At each end of a robot's deck, a 1.5 mm cover and a removable hood of the same sheet meet in a seam 226 mm from the platform's axis, and beside the platform's hole only 10 mm of the cover is left. The part under this seam joins the two and holds the edge up when someone leans on it with 300 N. M4 screws come from above at x ±173 and ±195, in rows 212.5 and 239.5 mm from the axis. A skirt of 212 mm radius turns inside the hole, and the hood begins to slope down 251 mm from the axis. The yearly need is 400.

The sheet at the seam can't carry a hand, so the joining strip has to be a beam as well. It is an angle of 3 mm S235, 410 mm long, with a 45 mm flange under both sheets and a 22 mm leg folded down at the outer edge.

An arc of 217 mm radius clears the skirt by 5 mm and leaves 33 mm of flange in the middle. Over the 368 mm between screw groups, 300 N gives 27.6 N m. With the leg the section modulus is about 370 mm³, so the stress is about 75 MPa. A flat strip of 33 × 3 mm has 50 mm³ and would yield at over 500 MPa.

The leg ends 250 mm from the axis, just before the hood slopes. Eight M4 threads are tapped straight into the 3 mm sheet, about four turns each, so no loose nuts are needed. It is zinc plated.

CAD program (CadQuery, mm):

```python
"""Seam bar."""

import cadquery as cq

SEAM_Y = 226
DECK_HOLE = 432
JOINT_X, JOINT_HOLES = 184, (22, 27)
SEAM_BAR = (410, 205, 250, 22)  # an angle under each seam carries the deck: length, inner and outer edge, leg
BRACKET = 3
SIDES = (1, -1)


def corners(x, y, at=(0, 0)):
    return [(at[0] + i * x, at[1] + j * y) for i in SIDES for j in SIDES]


SEAM_BAR_THREADS = [p for s in SIDES for p in corners(JOINT_HOLES[0] / 2, JOINT_HOLES[1] / 2, (s * JOINT_X, SEAM_Y))]

length, inner, outer, leg = SEAM_BAR
bar = (
    cq.Workplane("YZ", origin=(-length / 2, 0, 0))
    .polyline([
        (outer, -leg),
        (outer, 0),
        (inner, 0),
        (inner, -BRACKET),
        (outer - BRACKET, -BRACKET),
        (outer - BRACKET, -leg),
    ])
    .close()
    .extrude(length)
    .edges("|X")
    .edges(cq.selectors.NearestToPointSelector((0, outer - BRACKET, -BRACKET)))
    .fillet(BRACKET)
    .edges("|X")
    .edges(cq.selectors.NearestToPointSelector((0, outer, 0)))
    .fillet(2 * BRACKET)
    .copyWorkplane(cq.Workplane("XY"))
    .circle((DECK_HOLE + 2) / 2)
    .cutThruAll()
    .pushPoints(SEAM_BAR_THREADS)
    .circle(4 / 2)
    .cutThruAll()
)

result = bar
```
